A friction disc in a motor's holding brake is squeezed with 24 N against this stationary plate, which must take up to 0.12 N m from it. Round the shaft's axis, the disc rubs between 20.6 and 24.6 mm in diameter and its 18.8 mm boss turns through the plate; four M2 screws at radius 14.5 mm (60, 120, 240 and 300°) clamp the plate on 4 mm posts. Two M2.5 screws pass at radius 14.7 mm (0 and 180°), two 1.3 mm leads pass side by side at about radius 14.7 mm (90°) and start to bend outward there, the housing's bore is 34 mm, the lip of the leads' rubber grommet, 5.2 mm across, stands 0.7 mm into that bore at the plate's rim (90°), lining dust and warmth are normal, and 3,000 plates are wanted each year.

All the work is on one flat face, so this is a laser-cut blank with no bends. I choose 430 stainless, 1.5 mm thick: it needs no coating, which the lining would wear through.

The bore is 20 mm. That clears the turning boss by 0.6 mm a side and still ends inside the lining's 20.6 mm, so the whole rubbing ring is supported. Four 2.2 mm holes take the M2 screws. They start at radius 13.4 mm, outside the lining's 12.3 mm, so no edge cuts into it.

At 33.2 mm the rim stays 0.4 mm a side off the housing. The long screws pass in 3.4 mm notches. The leads get a notch 6 mm wide, open to the rim and starting at radius 13.5 mm, where they can begin their bend without touching an edge. Its width also clears the grommet's lip, which reaches in past the plate's rim to radius 16.3 mm, by 0.4 mm a side.

The part in CadQuery (millimetres):

```python
"""Brake fixed plate."""

from math import cos, radians, sin
import cadquery as cq

FRAME_D = 38
TOP = 90
TIE_ANGLES = (0, 180)
TIE_R = 14.7
TIE_NOTCH = 3.4
BRAKE_BOLT_R = 14.5
BRAKE_SCREW_ANGLES = (60, 120, 240, 300)
BRAKE_PLATE_D = 33.2
FIXED_T = 1.5
FIXED_BORE = 20
FIXED_NOTCH = 6
SPACER_BORE = 2.2
LEAD_NOTCH_R = 13.5


def polar(r, angle):
    return r * cos(radians(angle)), r * sin(radians(angle))


def notches(r, width, angles):
    """Notches that run outward from a round end centred at radius r."""
    cut = cq.Workplane("XY")
    for angle in angles:
        cut = cut.union(
            cq.Workplane("XY")
            .center(*polar(r + FRAME_D / 8, angle))
            .slot2D(FRAME_D / 4 + width, width, angle)
            .extrude(FIXED_T)
        )
    return cut


plate = (
    cq.Workplane("XY")
    .circle(BRAKE_PLATE_D / 2)
    .circle(FIXED_BORE / 2)
    .pushPoints([polar(BRAKE_BOLT_R, angle) for angle in BRAKE_SCREW_ANGLES])
    .circle(SPACER_BORE / 2)
    .extrude(FIXED_T)
    .cut(notches(TIE_R, TIE_NOTCH, TIE_ANGLES))
    .cut(notches(LEAD_NOTCH_R + FIXED_NOTCH / 2, FIXED_NOTCH, [TOP]))
)

result = plate
```
